A thumb, often wet, moves this piece to free the crank of a kitchen grater. It sits on the flat back of the crank arm. Distances are from the drum axis, outward along the arm.

- It must be joined for good to a latch bolt inside the arm. The bolt's back face lies 6.2 mm below the arm's back, and a peg 3.8 mm across stands on it at 16.5 mm, almost up to the arm's back.
- The arm has a slot from 13 to 22.5 mm, 8.8 mm wide. Its ends must limit the movement to 2.5 mm outward.
- Joining the slot's outer end, a spring pocket 5.9 mm wide runs from 22 to 31 mm and is open to the back. The piece must keep the spring in at every position.
- Spring force: 3 N at rest, 5 N when moved.
- Hot water and detergent.
- 100,000 a year.

It slides on the arm at every use and must join the bolt, so I make it of acetal, injection moulded and ultrasonically welded to a bolt of the same plastic.

- A guide block, 7 × 8.4 mm, reaches through the slot to the bolt. Being 7 mm long in a slot of about 9.5 mm, it gives the 2.5 mm of travel. A 4 mm hole in it drops over the peg and locates the weld.
- Flat on flat, the ultrasonic weld can't be relied on to hold. So the guide block's end has two ridges that melt into the seam, running along the arm, 3 mm to either side of the hole's centre: each 6 mm long, 1 mm wide at its foot and 0.5 mm high. They are drawn as moulded, and so reach 0.5 mm past the bolt's back face until they melt.
- A flat tail, 2 mm thick and 11 mm wide, runs out to 32 mm. It covers the spring's pocket at rest, and still does after moving 2.5 mm, so the spring needs no lid of its own.
- The thumb ramp is 12 mm wide and rises to 9.5 mm toward the outer end. The thumb pushes against its slope, so a wet surface matters less at 5 N.
- The ramp is hollow, with walls of about 1.6 mm, against sink marks.

CAD program (FreeCAD, mm):

```python
"""Latch slider.

x runs outward along the arm from the drum axis. The arm's back is at z = -61.5, and the thumb ramp rises from it toward -z.
"""

import math

import FreeCAD as App
import Part
from FreeCAD import Vector

DRAFT = 0.6
PLAY = 0.2
NOTCH_X = -55.7
ARM_BACK = -61.5
THUMB_FROM, THUMB_TO, THUMB_W, THUMB_H = -8, 9, 12, 9.5
PEG_AT = 16.5
PEG_D = 4
GUIDE_L = 7
GUIDE_W = 8.4
SLIDER_T = 2
SPRING_AT = 22
SPRING_L = 9
RIDGE_Y, RIDGE_L, RIDGE_W, RIDGE_H = 3, 6, 1, 0.5
BOLT_X = NOTCH_X + 2 * PLAY
SPRING_SEAT = SPRING_AT + SPRING_L
SLIDER_X = ARM_BACK - PLAY / 2


def block(x, length, width, corner, z0, z1, angle=DRAFT):
    """A round-cornered block of that size at z0, centred on x, drafted toward z1."""
    dx, dy = length / 2 - corner, width / 2 - corner
    # the rectangle through the centres of the corners
    core = Part.makePolygon([
        Vector(x - dx, -dy, z0),
        Vector(x + dx, -dy, z0),
        Vector(x + dx, dy, z0),
        Vector(x - dx, dy, z0),
        Vector(x - dx, -dy, z0),
    ])
    narrowing = abs(z1 - z0) * math.tan(math.radians(angle))
    start = core.makeOffset2D(corner)
    end = core.makeOffset2D(corner - narrowing).translated(Vector(0, 0, z1 - z0))
    return Part.makeLoft([start, end], True, True)


def thumb_ramp(inset):
    base, length = SLIDER_X, THUMB_TO - THUMB_FROM
    body = block(
        (THUMB_FROM + THUMB_TO) / 2, length - 2 * inset, THUMB_W - 2 * inset, 0.8, base, base - THUMB_H + inset, 2
    )
    # the wedge below the slope, twice as long as the slope itself
    top = base - SLIDER_T + 1.1 * inset
    run, drop = 2 * (length - 1.5), 2 * (THUMB_H - SLIDER_T)
    outline = Part.makePolygon([
        Vector(THUMB_FROM, -THUMB_W, top),
        Vector(THUMB_FROM, -THUMB_W, top - drop),
        Vector(THUMB_FROM + run, -THUMB_W, top - drop),
        Vector(THUMB_FROM, -THUMB_W, top),
    ])
    wedge = Part.Face(outline).extrude(Vector(0, 2 * THUMB_W, 0))
    return body.cut(wedge)


base, end = SLIDER_X, SPRING_SEAT + 1  # its tail is the lid of the spring's pocket
slider = thumb_ramp(0)
slider = slider.fuse(block((THUMB_TO - 1 + end) / 2, end - THUMB_TO + 1, THUMB_W - 1, 0.8, base, base - SLIDER_T, 2))
slider = slider.cut(thumb_ramp(1.6))
slider = slider.fuse(block(PEG_AT, GUIDE_L, GUIDE_W, 0.5, base, BOLT_X)).removeSplitter()
slider = slider.cut(Part.makeCylinder(PEG_D / 2, BOLT_X - base, Vector(PEG_AT, 0, base)))

# ridges on the guide block's end, which melt into the weld with the bolt
for y in (RIDGE_Y, -RIDGE_Y):
    x = PEG_AT - RIDGE_L / 2
    outline = Part.makePolygon([
        Vector(x, y - RIDGE_W / 2, BOLT_X),
        Vector(x, y + RIDGE_W / 2, BOLT_X),
        Vector(x, y, BOLT_X + RIDGE_H),
        Vector(x, y - RIDGE_W / 2, BOLT_X),
    ])
    ridge = Part.Face(outline).extrude(Vector(RIDGE_L, 0, 0))
    slider = slider.fuse(ridge)

result = slider.removeSplitter()
Part.show(result)
```
